Design the arm that guides the front of a foot rail in a gait trainer and carries a hand grip above. Datum is its pivot axle, which runs across the machine. Aluminium 6061 pivot bosses, 28.4 mm across and 48.8 mm long, cross the arm at the datum and at a point 76.0 mm forward and 363.2 mm below it. A handle tube of 25.4 mm slides in vertically from above, with its lower end set from 20 to 90 mm over the datum, and an M5 screw at 109 mm, on the left, runs in its slot. A clamp collar of 31.8 mm bore grips the arm's top 9 mm, which ends at 213 mm. The user pushes fore and aft with 150 N at 431 mm. The arm swings about 9 degrees each way, 60 times a minute, indoors; 600 a year.

One bent tube joins all three points. Tube of 31.75 mm with a 3 mm wall suits the collar outside and leaves a 25.75 mm bore, so the handle slides with 0.175 mm a side. It is 6061-T6, which welds to the bosses.

The arm runs straight for 268 mm from its top, bends forward by 17 degrees at a 400 mm radius, and runs on for 226 mm. That leads it through the lower pivot and 26 mm past it, so metal remains below the hole. Both cross holes are 28.5 mm.

The push gives 150 × 0.431 = 65 N m at the axle, or 36 MPa in the full tube. The holes cut most of the section away, so the welded bosses must carry the load across. The tube is bent and welded in temper T4, then aged to T6, which gives the weld zones back part of their strength. Annealed tube won't do: ageing alone doesn't harden it.

Two slits at the top, 3.2 mm wide and 30 mm deep, let the collar squeeze the arm on to the handle.

The part in FreeCAD (millimetres):

```python
"""Swing arm."""

import math

import FreeCAD as App
import Part
from FreeCAD import Vector

WALL = 3  # of the tube
ARM_D, ARM_TOP, ARM_KNEE, ARM_BEND, ARM_BEND_R, ARM_SHANK, ARM_TAIL = 31.75, 213, 55, 17, 400, 200, 26
ARM_SLIT_W, ARM_SLIT_LEN = 3.2, 30
BOSS_HOLE = 28.5
HANDLE_FROM = 90
HANDLE_STOP_Z = HANDLE_FROM + 19

X, Y, Z = Vector(1, 0, 0), Vector(0, 1, 0), Vector(0, 0, 1)

# The middle line: straight down to the knee, round the bend, then straight along the shank
angle = math.radians(ARM_BEND)
knee = Vector(0, 0, -ARM_KNEE)
centre = knee - Y * ARM_BEND_R
bend_end = centre + Vector(0, math.cos(angle), -math.sin(angle)) * ARM_BEND_R
heading = Vector(0, -math.sin(angle), -math.cos(angle))
ARM_FOOT = bend_end + heading * ARM_SHANK


def bent_rod(d):
    """A solid rod along the middle line."""
    upper = Part.makeCylinder(d / 2, ARM_TOP + ARM_KNEE, knee, Z)
    section = Part.Face(Part.Wire(Part.makeCircle(d / 2, knee, -Z)))
    bend = section.revolve(centre, -X, ARM_BEND)
    lower = Part.makeCylinder(d / 2, ARM_SHANK + ARM_TAIL, bend_end, heading)
    return upper.multiFuse([bend, lower]).removeSplitter()


def cross_holes(shape, places, d):
    """Through along x, at (y, z)."""
    for y, z in places:
        shape = shape.cut(Part.makeCylinder(d / 2, 400, Vector(-200, y, z), X))
    return shape


arm = bent_rod(ARM_D).cut(bent_rod(ARM_D - 2 * WALL))
arm = cross_holes(arm, [(0, 0), (ARM_FOOT.y, ARM_FOOT.z)], BOSS_HOLE)
arm = arm.cut(Part.makeCylinder(5 / 2, ARM_D, Vector(0, 0, HANDLE_STOP_Z), X))

# Slit in the top end, with a round bottom
r = ARM_SLIT_W / 2
slit_top = ARM_TOP + ARM_SLIT_LEN
slit_bottom = ARM_TOP - ARM_SLIT_LEN
a = Vector(-ARM_D, -r, slit_bottom + r)
b = Vector(-ARM_D, r, slit_bottom + r)
c = Vector(-ARM_D, r, slit_top)
d = Vector(-ARM_D, -r, slit_top)
slit = Part.Wire([
    Part.Arc(a, Vector(-ARM_D, 0, slit_bottom), b).toShape(),
    Part.LineSegment(b, c).toShape(),
    Part.LineSegment(c, d).toShape(),
    Part.LineSegment(d, a).toShape(),
])
arm = arm.cut(Part.Face(slit).extrude(X * (2 * ARM_D)))

result = arm
Part.show(result)
```
